- Purpose: keep dirt out of, and grease in, the wedge pocket of a three-jaw gripper.
- Datum: the body's top face and the gripper's axis.
- Opening to close: a pocket 25 across, from which three jaw slots 10 wide run outward at 120°. A 0.4 bevel widens them all round at the face.
- Jaws: finger bosses 9.93 wide rise through the face. Their inner ends move between radius 20 and radius 14. The low parts further in stay 0.26 below the face.
- Screws: three M3 with small 90° countersunk heads, 5 across, on a 39 mm circle midway between the jaws. Their threads in the body have bevelled mouths, 3.8 across and 0.4 deep.
- Fingers sweep across from 1.5 above the face. Mounting-bolt seats begin at radius 27.3.
- No working load; light dust, rare splashes, wiped clean.
- Quantity: 600 a year.

With no load to carry, a flat plate is enough. It is laser cut from 1 mm stainless 304, which stands wiping and splashes without a coating, then countersunk and tumbled.

Three notches let the finger bosses through. They are 11.2 mm wide, about 0.6 mm clear on each side, and end 13.2 mm from the axis. That leaves 0.8 mm in front of a shut jaw and still covers the round of the pocket, whose radius is 12.9 mm at the face, bevel included.

The outside is 45.5 mm across: enough to surround the screws, and clear of the mounting bolts' seats. The countersinks are 5.4 mm wide for 5 mm heads, so the heads sit just below the surface. The 4 mm holes let the heads' cones run through the thin sheet.

CAD program (CadQuery, mm):

```python
"""Cover."""

import cadquery as cq

JAWS = 3
JAW_ANGLES = [90 + k * 360 / JAWS for k in range(JAWS)]
SIDE_ANGLES = [a - 180 / JAWS for a in JAW_ANGLES]  # midway between the jaws
COVER_D, COVER_T = 45.5, 1
NOTCH_W, NOTCH_R = 11.2, 13.2
COVER_PCD, COVER_SINK_D = 39, 5.4  # a ring of the countersink stays bare round each head
COVER_HOLE_D = 4

cover = (
    cq.Workplane("XY")
    .circle(COVER_D / 2)
    .extrude(COVER_T)
    .faces(">Z")
    .workplane(origin=(0, 0, COVER_T))
    .polarArray(NOTCH_R + COVER_D / 2, JAW_ANGLES[0], 360, JAWS)
    .rect(COVER_D, NOTCH_W)
    .cutThruAll()
    .polarArray(COVER_PCD / 2, SIDE_ANGLES[0], 360, JAWS)
    .cskHole(COVER_HOLE_D, COVER_SINK_D, 90)
)

result = cover
```
